Please draw one housing that serves both ends of a track sprocket's shaft. It holds a sealed 25 × 52 × 15 mm ball bearing. At one end of the shaft the bearing must be held both ways, since it locates the shaft.

The datum is the mounting face. Both mounting plates have a 50 mm bored hole and four M6 threads on a 76 mm circle; one plate is 12 mm thick, the other 8 mm. The housing stands on the sprocket's side of the plate. The sprocket is hollow there: we have a space 128 mm across and 30 mm deep before its screw heads.

Chain pull of 4.05 kN, overhung beyond the bearing, and the track's pull add up to about 6.2 kN across the shaft. The place is wet and muddy. Yearly need: 800, four per robot.

I turn the housing from aluminium 6061-T6. Over the bearing's width the load gives 6,200 / (52 × 15) = 8 MPa, which aluminium bears easily.

A 49.98 mm pilot, 4 mm long, centres it in either plate. The flange is 90 mm across and 9 mm thick, with four 6.6 mm holes. The body behind it is 64 mm across, so the 10 mm screw heads on their 76 mm circle clear it by 1 mm. The whole stands 23 mm off the plate, 7 mm short of the sprocket's screw heads.

The bearing seat starts 4 mm above the mounting face, against a shoulder of 44 mm bore. A retaining ring in a 55 mm groove closes the other side, so the bearing is held both ways. Seat, groove and flange are turned in one chucking, which keeps the seat square to the flange. The pilot and the mounting face follow in a second, trued to the seat. The part is anodised.

The model, in CadQuery:

```python
"""Bearing housing."""

import cadquery as cq

BEARINGS = {"3202": (15, 35, 15.9), "6002": (15, 32, 9), "6202": (15, 35, 11), "6004": (20, 42, 12), "6205": (25, 52, 15)}
SLIP = 0.02
PILOT_D = 50
HOUSING_CIRCLE = 76
HOUSING_FLANGE, HOUSING_SEAT, HOUSING_L = 9, 4, 23
CLEAR = {3: 3.4, 4: 4.5, 5: 5.5, 6: 6.6, 8: 9, 10: 11, 12: 13.5}
CHAMFER = 0.5

HOUSING_RING = HOUSING_SEAT + BEARINGS["6205"][2]
HOUSING_GROOVE = (BEARINGS["6205"][1], 55, HOUSING_RING, HOUSING_RING + 2.15)  # DIN 472: bore, groove, from, to


def make_bearing_housing():
    """For a 6205 bearing and a DIN 472 ring."""
    seat, groove, near, far = HOUSING_GROOVE
    pilot = (PILOT_D - SLIP) / 2
    c = CHAMFER
    profile = [
        (44 / 2, -4 + c), (44 / 2 + c, -4),
        (pilot - c, -4), (pilot, -4 + c),
        (pilot, 0),
        (90 / 2 - c, 0), (90 / 2, c),
        (90 / 2, HOUSING_FLANGE - c), (90 / 2 - c, HOUSING_FLANGE),
        (64 / 2, HOUSING_FLANGE),
        (64 / 2, HOUSING_L - c), (64 / 2 - c, HOUSING_L),
        (seat / 2 + c, HOUSING_L), (seat / 2, HOUSING_L - c),
        (seat / 2, far), (groove / 2, far), (groove / 2, near), (seat / 2, near),
        (seat / 2, HOUSING_SEAT), (44 / 2, HOUSING_SEAT),
    ]
    return (
        cq.Workplane("XZ")
        .polyline(profile)
        .close()
        .revolve(360, (0, 0, 0), (0, 1, 0))
        .copyWorkplane(cq.Workplane("XY", origin=(0, 0, HOUSING_FLANGE)))
        .polarArray(HOUSING_CIRCLE / 2, 45, 360, 4)
        .hole(CLEAR[6])
    )


result = make_bearing_housing()
```
